We need a bearing for the earthing switch of a 12 kV panel. One carries the left end of the blade shaft; four carry the swivels of two compression springs. All five journals are 25 mm in diameter and lie 75 mm behind the rear face of an upright sheet-steel beam.

Take the bearing's inner face as datum, since the part on the journal runs against it. The beam has two M8 threads 28 mm outward from there, 15 mm above and below the journal's axis. The swivels' journals end 8 mm past the datum, and an open blade hangs 67 mm outward from it.

The blade shaft turns 90°, the swivels only rock, and both move only when cables are earthed or freed. Each spring pushes with up to 1320 N, so the shaft's bearing takes 1320 N upright and a swivel's bearing half of that. Indoors, with condensation. 3000 a year.

The journal stands 75 mm off the beam and is loaded upright, so I set a plate on edge there and bend one end into a foot. It is laser cut from 8 mm mild steel, bent, drilled for its bolts, tumbled and zinc plated against condensation.

The plate is 56 mm high. At the foot the load gives 1320 × 67 = 88 N m, and 88,000 / (8 × 56² / 6) = 21 MPa.

It is the foot that sets the thickness. The bolts lie to the plate's side, so the foot carries this moment to them in twist. In 5 mm sheet that would be 3 × 1320 × 70 / (56 × 5²) = 198 MPa in shear at the shaft's bearing, and mild steel yields at about 135 MPa. In 8 mm sheet, with an 8 mm inside radius, it is 3 × 1320 × 67 / (56 × 8²) = 74 MPa, and the bolt flanges still clear the bend by 3 mm.

The journal runs greased in a 25.2 mm hole in the plate itself. The pressure is 1320 / (25 × 8) = 6.6 MPa and the movement is rare, so I add no bush. At 8 mm the plate ends flush with the swivels' journals.

The foot is 42 mm long with two 9 mm holes. Their centres lie 28 mm from the plate's inner face, so an 18 mm bolt flange sits clear of the bend and inside the foot's edge. The holes' edges lie only 7.5 mm from the bend, which would pull them oval, so they are drilled after bending.

CAD program (OpenSCAD, mm):

```openscad
// Switch bracket, laid on its inner face: that face is z = 0, and z points outward along the journal's axis.
// In the panel y is upright, and x points away from the beam.

$fn = 96;

eps = 0.01;
BOTH = [-1, 1];
CLEAR_8 = 9;  // clearance hole for M8
EARTH_Y = 1020;
EARTH_D = 25;
SWITCH_BEAM_Y = 945;
SWITCH_BRACKET_T = 8;  // the foot carries the load to its bolts in twist

foot = SWITCH_BEAM_Y - EARTH_Y;
front = 26;
height = 42;
width = 56;
corner = 12;
bolt_y = 15;
bolt_z = 28;

function arc(c, r, from, to, n = 24) =
    [for (i = [0 : n]) let (a = from + (to - from) * i / n) c + r * [cos(a), sin(a)]];

// The section of the bent sheet; the inside radius is one thickness.
module bent(t) {
    centre = [foot + 2 * t, 2 * t];
    polygon(concat(
        [[foot, height]],
        arc(centre, 2 * t, 180, 270),
        [[front, 0], [front, t]],
        arc(centre, t, 270, 180),
        [[foot + t, height]]
    ));
}

difference() {
    rotate([90, 0, 0])
        linear_extrude(width, center = true)
            bent(SWITCH_BRACKET_T);

    // chamfered front corners
    for (s = BOTH)
        translate([0, 0, -eps])
            linear_extrude(SWITCH_BRACKET_T + 2 * eps)
                polygon([
                    [front - corner - eps, s * (width / 2 + eps)],
                    [front + eps, s * (width / 2 - corner - eps)],
                    [front + eps, s * (width / 2 + eps)]
                ]);

    translate([0, 0, -eps])
        cylinder(d = EARTH_D + 0.2, h = SWITCH_BRACKET_T + 2 * eps);

    // switch bracket bolts, drilled after bending
    for (s = BOTH)
        translate([foot - eps, s * bolt_y, bolt_z])
            rotate([0, 90, 0])
                cylinder(d = CLEAR_8, h = SWITCH_BRACKET_T + 2 * eps);
}
```
